Each front corner of a 180 kg warehouse robot rests on a swivelling wheel under a steel bridge, whose top face is 104 mm above the floor. This part carries the wheel's load straight up, on the swivel's axis, to the flat underside of a 25 mm square steel frame tube 252 mm above the floor. The wheel touches the floor 30 mm to one side of that axis. It brings up to 535 N standing, and three times that over joint edges. A flat steel bracket, 24 mm wide, joins its front face 172 mm above the floor and holds the front cover. The robot works in dry warehouses; 400 of these are needed a year.

The gap between bridge and frame tube is 252 − 104 = 148 mm, and that is the length. I saw it from 25 x 25 x 2 mm square tube in S235, because both neighbours are steel that can be welded and the tube above is 25 mm wide.

Strength doesn't set the section. Three times 535 N on 177 mm² is 9 MPa. The wheel's offset adds 1605 N x 30 mm = 48 N m of bending. If the post took all of it, that would be 39 MPa more on its section modulus of 1230 mm³: 48 MPa in all, against a yield strength of 235 MPa. The square shape matters more: it gives the cover bracket a flat face to be welded to, and it lines up with the tube above.

Welding closes both ends, so a 3.5 mm vent in the rear face, at mid-length, lets the hot air out. In the front face its edge would be only 2.25 mm above the cover bracket, whose weld could close it. The post also fits the other way round, so it must be welded in with the vent to the rear. Two square saw cuts and one hole are all the work. The part is powder coated together with the frame.

The part in FreeCAD (millimetres):

```python
"""Caster post, drawn lying along x with its middle at the origin. On the robot, +x points up and -y forward."""

import FreeCAD as App
import Part
from FreeCAD import Vector

SKIN = 2
COVER_Z = 283
TUBE = 25
TUBE_WALL = 2
TUBE_R = 3
VENT = 3.5
BRIDGE_T = 4
CORNER_T = 4
CASTER_H = 100
RIVET_HOLE = 7
FRAME_Z = COVER_Z - SKIN - CORNER_T
UNDER_RAIL = FRAME_Z - TUBE


def rounded_bar(length, w, h, r):
    """A bar along x, centred on the origin, with its long edges rounded."""
    bar = Part.makeBox(length, w, h, Vector(-length / 2, -w / 2, -h / 2))
    long_edges = [e for e in bar.Edges if e.BoundBox.XLength > length / 2]
    return bar.makeFillet(r, long_edges)


length = UNDER_RAIL - CASTER_H - BRIDGE_T
rivets = ()
vent = True

tube = rounded_bar(length, TUBE, TUBE, TUBE_R).cut(
    rounded_bar(length, TUBE - 2 * TUBE_WALL, TUBE - 2 * TUBE_WALL, TUBE_R - TUBE_WALL)
)
for x in rivets:
    tube = tube.cut(Part.makeCylinder(RIVET_HOLE / 2, TUBE / 2, Vector(x, 0, TUBE / 2), Vector(0, 0, -1)))
if vent:
    # in the rear face, away from the cover bracket's weld
    tube = tube.cut(Part.makeCylinder(VENT / 2, TUBE / 2, Vector(0, TUBE / 2, 0), Vector(0, -1, 0)))

result = tube
Part.show(result)
```
